The paddle of a pool robot turns on a hollow stub axle, and one small part must keep it from sliding off and end its swing at 90°. Distances are from the axle's centre line, outward: the stub's wall lies between 3.1 and 5.1 mm and has a window 4.0 mm wide along the axle, whose ends are cut for a Ø3.4 follower; the paddle's polypropylene sleeve has a Ø3.8 hole from 5.4 mm out to a flat seat of Ø7.8 at 11 mm, with a groove 0.15 mm deep between 7.4 and 8.9 mm. Flow presses the paddle against either end with up to 15 N mm. The part goes in from outside, once, in chlorinated water; 60,000 a year.

One push should fit this pin for good, so it is a headed plug without a thread. Its body is Ø3.9, 0.1 mm tight in the hole, and a ring 0.15 mm high settles into the sleeve's groove. The head, Ø7.4 × 1.8, stops on the seat.

The tip is Ø3.4, to suit the window's ends, and reaches to 2.4 mm from the centre line, right through the stub's wall. At a mean radius of 4.1 mm, 15 N mm is 3.7 N. Over 9.1 mm² that is 0.4 MPa of shear, so polypropylene is ample. It also floats, gives enough for the ring to pass the hole, and swells and shrinks with the sleeve.

The pin is injection moulded and parted along its axis, so that the ring lies open in both halves of the mould. Parted under the head, the solid Ø4.2 ring would have to be dragged out through 2.1 mm of Ø3.9 bore in steel, which doesn't give as the sleeve does.

The part in OpenSCAD (millimetres):

```openscad
// Paddle pin. Pressed into the sleeve until its ring sits in the groove; its tip runs in the stub's window. Its origin is under its head.

$fn = 96;

PIN_D = 3.4;
PIN_HOLE = PIN_D + 0.4;
PIN_RING = [[0, -3.6], [0.15, -3], [0.15, -2.4], [0, -2.1]];

tip = PIN_D / 2;
body = PIN_HOLE / 2 + 0.05;

head_bottom = 3.7;  // radius under the head
head_top = 3.6;     // radius at the top, before rounding
head_h = 1.8;
head_round = 1;

// The head's rounded upper edge, from its tapered side to its flat top.
function head_edge(steps = 24) =
    let (
        taper = atan((head_bottom - head_top) / head_h),
        x = head_top - head_round * tan(45 - taper / 2),
        z = head_h - head_round
    )
    [for (i = [0:steps])
        let (a = taper + (90 - taper) * i / steps)
        [x + head_round * cos(a), z + head_round * sin(a)]];

rotate_extrude()
    polygon(concat(
        [[0, -8.6], [tip - 0.3, -8.6], [tip, -8.3], [tip, -5.4], [body, -5]],
        [for (p = PIN_RING) [body + p[0], p[1]]],
        [[body, 0], [head_bottom, 0]],
        head_edge(),
        [[0, head_h]]
    ));
```
